This seal keeps oil splash in and rain and mud out at a flat, removable cover, 428 × 288 mm with 14 mm corner radii, over a window of 368 × 228 mm with 20 mm corner radii. From the common centre, twelve M6 screws sit at x 0, ±100 and ±200 with y ±130, and at x ±200 with y 0; each passes through a steel ring of 12 mm diameter that holds cover and wall exactly 3 mm apart. The cover comes off whenever the chains behind it are serviced, the wall is a welded sheet that won't be perfectly flat, and the yearly need is 60.

A welded wall is uneven, so the seal has to follow it under light pressure and recover when the cover is taken off. Closed-cell EPDM sponge does that and doesn't soak up water. Mineral oil swells and softens it, though, and the chains splash this seal whenever they run, so EPDM is the wrong sponge here. I use a soft closed-cell NBR/PVC sponge instead, which stands both oil and weather. How long it lasts under the splash is still to be tested.

I make it 4.5 mm thick. The steel rings stop the cover at 3 mm, so the sponge is always squeezed by a third, however hard the screws are tightened.

The frame follows the cover outside and the window inside, which leaves a 30 mm border. The screw holes are 11.6 mm, slightly smaller than the 12 mm rings. The sponge grips the rings and holds them in place while the cover goes on. At least 8 mm of sponge remains on either side of each hole.

It is cut from sheet by water jet, so no cutting die has to be paid for. A laser won't do, because the PVC in the sponge would give off hydrogen chloride.

The model, in FreeCAD:

```python
"""Cover gasket."""

import FreeCAD as App
import Part
from FreeCAD import Vector

GASKET_T = 4.5  # closed-cell NBR/PVC sponge, which stands the chains' oil; not to be cut by laser
GASKET_HOLE = 11.6
COVER = (428, 288)
WINDOW = (368, 228)
COVER_PITCH = (100, 130)
COVER_SCREWS = [(i * COVER_PITCH[0], k * COVER_PITCH[1]) for i in range(-2, 3) for k in (-1, 0, 1) if k or abs(i) == 2]


def make_plate(outline, t, holes=()):
    """A flat piece from its outline and its holes, (d, places) each."""
    plate = outline.extrude(Vector(0, 0, t))
    for d, places in holes:
        for x, y in places:
            plate = plate.cut(Part.makeCylinder(d / 2, t, Vector(x, y, 0)))
    return plate


def oblong(w, h, r):
    x, y = w / 2, h / 2
    up = Vector(0, 0, 1)
    return Part.Face(Part.Wire([
        Part.makeLine(Vector(-x + r, -y, 0), Vector(x - r, -y, 0)),
        Part.makeCircle(r, Vector(x - r, -y + r, 0), up, 270, 360),
        Part.makeLine(Vector(x, -y + r, 0), Vector(x, y - r, 0)),
        Part.makeCircle(r, Vector(x - r, y - r, 0), up, 0, 90),
        Part.makeLine(Vector(x - r, y, 0), Vector(-x + r, y, 0)),
        Part.makeCircle(r, Vector(-x + r, y - r, 0), up, 90, 180),
        Part.makeLine(Vector(-x, y - r, 0), Vector(-x, -y + r, 0)),
        Part.makeCircle(r, Vector(-x + r, -y + r, 0), up, 180, 270),
    ]))


gasket = make_plate(oblong(*COVER, 14), GASKET_T, [(GASKET_HOLE, COVER_SCREWS)])
gasket = gasket.cut(make_plate(oblong(*WINDOW, 20), GASKET_T))

result = gasket
Part.show(result)
```
